Between the two handles of locking pliers runs a strut that carries 7.0 kN when the jaws are locked; its datum is its rivet in the moving handle, with x rearward and y towards the fixed handle. The rivet's shank is 5 mm, the walls there stand 3.4 mm apart, and the handle's floor lies about 8 mm below the rivet and must stop the handle when it has opened 65 degrees. The far end, centred at (39.5, 15.1), pushes on a screw's flat tip at x = 43.7 and swings and slides in a channel 9 mm high and 6.2 mm wide, which it enters through a 3.3 mm slot and must not fall out of. The slot's lips start at about x = 29; ahead of them the channel is open below, and there the end is put in. When locked, the strut must also rest on a release lever's nose at about (25, -8). Yearly need: 200,000, for damp workshops.

A flat piece does all of this, so I stamp it from 3 mm C45, drill the 5.15 mm rivet hole, harden and nickel it. The thickness leaves 0.2 mm a side in the handle and 0.15 mm in the slot. At its narrowest the strut is about 7 mm wide: 7,000 / (7 × 3) = 330 MPa. The stress is higher where the spur leaves it: the strut is 9.3 mm wide there, but the line from the rivet to the far end runs 1.8 mm off its middle, and bending brings the upper edge to 7,000 / (9.3 × 3) × (1 + 6 × 1.8 / 9.3) = 540 MPa. Untreated C45 would yield at about 350 MPa, so the strut needs its hardening: tempered to 40 to 45 HRC, it stands about 1,000 MPa.

The far end is round, with a radius of 4.2 mm, so it can swing on the screw's tip and still slide in the 9 mm channel. A 4 mm peg is half-sheared out of it, 1.4 mm high. It reaches 2.9 mm from the middle plane, past the slot's edge at 1.65 mm but inside the wall at 3.1 mm, so the end stays in.

A spur points back and down to the lever. Its foot is curved, so that the contact can roll as the lever lifts it. In front, a toe reaches 9.3 mm from the rivet, further than the floor is away, and so stops the opening handle.

The model, in CadQuery:

```python
"""Toggle link."""

from math import cos, radians, sin
import cadquery as cq

LINK_PIN = (14.3, -15.1)
KNOB_X = 91
SCREW_L = 33
LINK_RIVET, PIN_PLAY = (5, 4), 0.15
LINK_HOLE = LINK_RIVET[0] + PIN_PLAY
LINK_T = 3
END_R, PEG_D, PEG_H = 4.2, 4, 1.4
LINK_END = (KNOB_X - SCREW_L - END_R, 0)
END_X, END_Y, END_CORNER = LINK_END[0] - LINK_PIN[0], LINK_END[1] - LINK_PIN[1], END_R / cos(radians(30))
ROUND_END = [(END_X + END_CORNER * cos(radians(a)), END_Y + END_CORNER * sin(radians(a)), END_R - 0.05) for a in range(-90, 151, 60)]
TOE = [(-10.7, 1.4, 1.5), (-2, -5.6, 6)]
SPUR = [(13.7, -3.1, 4), (22.8, -7.8, 15), (29.3, -8.7, 1.2), (23.5, -0.9, 2)]
LINK_SIDE = [*TOE, *SPUR, (23.7, 2.1, 2), (35.7, 10, 3), *ROUND_END, (13.2, 7.6, 5), (9.7, 8.5, 3), (-2.8, 4.6, 8)]


def profile(corners):
    points = [corner[:2] for corner in corners]
    sketch = cq.Sketch().polygon([*points, points[0]])
    for x, y, radius in corners:
        if radius:
            sketch = sketch.reset().vertices(cq.selectors.NearestToPointSelector((x, y, 0))).fillet(radius)
    return sketch.reset()


link = (
    cq.Workplane("XY")
    .placeSketch(profile(LINK_SIDE).circle(LINK_HOLE / 2, mode="s"))
    .extrude(LINK_T / 2, both=True)
)
peg = cq.Workplane("XY", origin=(END_X, END_Y, PEG_H)).cylinder(LINK_T, PEG_D / 2)
socket = cq.Workplane("XY", origin=(END_X, END_Y, PEG_H - LINK_T)).cylinder(LINK_T, PEG_D / 2)

result = link.union(peg).cut(socket)
```
